A robot's 14 kg battery slides in from the rear, and this part keeps it there. Measure from the rear face of an upright plate, on the centre line, at the height of the battery's underside. The battery's end lies 3 mm in front of that face. Its connector hangs 28 mm below the underside, is 44 mm wide and stands 10 to 28 mm behind the face.

The plate has two upright slots for M5 screws, 74 mm to each side, and the screws sit 23 mm below the datum when the part is up. With them slack it drops 42 mm into a notch 118 mm wide; battery and connector must then pass over. The part also carries a light strip, 200 x 8 mm, facing down with its middle 59 mm behind the face. The hardest planned stop pushes with 15 N, a bump with more. Indoor use; 1,000 a year.

The part must block the battery when up and vanish beneath its connector when down. I make it a flat shelf with two tongues and two legs, in 3 mm DC01, laser-cut, bent and zinc-plated.

The tongues are 22 mm wide and end 0.3 mm behind the battery. Between them a 68 mm gap clears the 44 mm connector. Up, the shelf's top is 11 mm above the battery's underside, so the tongues stand squarely behind its end. Lowered by 42 mm, it is 31 mm below, which leaves 3 mm under the connector.

Each leg is 22 mm wide, lies flat on the plate and has a 5.5 mm hole for its screw. The legs stand 7 mm outside the tongues, so a short bending tool can fold them without touching the tongues. Beside each leg the shelf's edge is set back 6 mm, clear of the bend. Behind the gap the shelf runs right across, 228 mm wide, and gives the light strip a flat underside.

CAD program (build123d, mm):

```python
"""Battery bar. Its tongues hold the battery in. With its two screws slackened it slides down under the battery's connector, and the battery is pulled out.

Drawn in the robot's coordinates, raised, with the rear toward +y and z up: the brief's datum lies at (0, 301, 216)."""

from build123d import *

BACK = (0, 1, 0)
FRONT = (0, -1, 0)
UP = (0, 0, 1)
DOWN = (0, 0, -1)
SIDES = (1, -1)
BELOW = (Align.CENTER, Align.CENTER, Align.MAX)
CLEARANCE = {3: 3.4, 4: 4.5, 5: 5.5, 6: 6.6, 8: 9, 10: 11, 12: 13.5}
BAY_BACK = 298
PLATE_T = 3
BAR_Z = 224
BAR_LEG_X = 74
BAR_LEG_W = 22
BAR_SCREW_Z = 193
BAR_TONGUE_X = (34, 56)


def level(z):
    return Plane.XY.offset(z)


def outline(corners, plane=Plane.XY):
    """A polygon of (u, v) or (u, v, radius) corners."""
    if sum(a[0] * b[1] - a[1] * b[0] for a, b in zip(corners, [*corners[1:], corners[0]])) < 0:
        corners = corners[::-1]
    with BuildSketch(plane) as sketch:
        Polygon(*[c[:2] for c in corners], align=None)
        for u, v, radius in (c for c in corners if len(c) == 3):
            fillet(sketch.vertices().sort_by_distance((u, v, 0))[0], radius)
    return sketch.sketch


def both_sides(half):
    """The corners of an outline that is symmetric about u = 0."""
    return [*half, *[(-c[0], *c[1:]) for c in half[::-1]]]


def bore(places, d, depth, start=0):
    with Locations(*[place * Pos(0, 0, -start) for place in places]):
        Cylinder(d / 2, depth, align=BELOW, mode=Mode.SUBTRACT)


def clear(places, thread, depth, start=0):
    bore(places, CLEARANCE[thread], depth, start)


def fold(middle, onward, toward, width, sheet, angle=90, leaf=0, corner=0):
    """A bend, one thickness in radius, on the edge whose middle lies on the sheet's inner face; leaf is the flat that follows it."""
    middle, onward, toward = Vector(middle), Vector(onward), Vector(toward)
    hinge = Axis(middle + toward * sheet, onward.cross(toward))
    edge = Plane(middle - toward * sheet / 2, x_dir=hinge.direction, z_dir=onward)
    revolve(Face.make_rect(width, sheet, edge), hinge, angle)
    if leaf:
        tip = (corner,) if corner else ()
        flat = outline(both_sides([(width / 2, 0), (width / 2, leaf, *tip)]), Plane(middle, x_dir=hinge.direction, z_dir=toward))
        extrude(flat.rotate(hinge, angle), -sheet)


CARRIER_Y = BAY_BACK + PLATE_T
BAR_WASHERS = [Location(Plane((s * BAR_LEG_X, CARRIER_Y + PLATE_T, BAR_SCREW_Z), UP, BACK)) for s in SIDES]

t, (near, far), root, tip = PLATE_T, BAR_TONGUE_X, CARRIER_Y + 2 * PLATE_T, BAY_BACK + 0.3
inner, outer = BAR_LEG_X - BAR_LEG_W / 2, BAR_LEG_X + BAR_LEG_W / 2
plan = [(114, 366, 6), (114, root + 6, 4), (outer, root + 6, 2), (outer, root), (inner, root), (inner, root + 6, 2), (far, root + 6, 2), (far, tip, 2), (near, tip, 2), (near, 338, 4)]
with BuildPart() as bar:
    extrude(outline(both_sides(plan), level(BAR_Z)), t)
    for s in SIDES:
        fold((s * BAR_LEG_X, root, BAR_Z), FRONT, DOWN, BAR_LEG_W, t, leaf=62, corner=6)
    clear(BAR_WASHERS, 5, t)

result = bar.part
```
